The condenser of a benchtop chiller has six copper hairpin tubes, one above the other. Their open ends must be linked in turn, so that the refrigerant runs through all six. This part makes one link.

- Join two parallel, horizontal tube ends, one 32 mm above the other on centres and flush with each other. Their bore is 8.1 mm.
- Enter each end by 8 mm.
- Hold R404A at up to 30 bar without leaking.
- Stay within 31.9 mm of the tube ends, where the cabinet's frame begins.
- The fin pack holds both tubes, so the link carries no load but the pressure.
- Five go into each chiller: 12,500 a year.

Two tube ends 32 mm apart call for a half circle of 16 mm radius. With 8 mm tube that is two diameters, an easy bend on a tube bender.

I use copper, like the hairpins, so that one silver brazing job joins everything. The 8 mm outside leaves 0.05 mm all round in the 8.1 mm bore, a gap that draws the filler in.

Each leg is 16 mm long. Half of it sits in the hairpin, and the other 8 mm keeps the curve away from the joint. The bend then reaches 8 + 16 + 4 = 28 mm past the tube ends, which leaves 3.9 mm to the frame.

The wall is 0.7 mm. At 30 bar the hoop stress is 3 MPa x 6.6 mm / (2 x 0.7 mm) = 14 MPa, low even for copper softened by the torch.

The model, in CadQuery:

```python
"""Return bend, drawn lying flat: its legs are side by side along x, but one above the other in the chiller.

Its ends are at y = 0, so the hairpins' ends are at y = 8.
"""

import cadquery as cq

LINE_TUBE = (8, 0.7, 16)
SOCKET = 8
TUBE_PITCH = 32


def u_path(leg):
    """Two legs from y = 0, one tube pitch apart."""
    r = TUBE_PITCH / 2
    return (
        cq.Workplane("XY")
        .moveTo(-r, 0)
        .lineTo(-r, leg)
        .threePointArc((0, leg + r), (r, leg))
        .lineTo(r, 0)
        .wire()
    )


RETURN_LEG = 2 * SOCKET

d, wall = LINE_TUBE[:2]
result = (
    cq.Workplane("ZX", origin=(-TUBE_PITCH / 2, 0, 0))
    .circle(d / 2)
    .circle(d / 2 - wall)
    .sweep(u_path(RETURN_LEG))
)
```
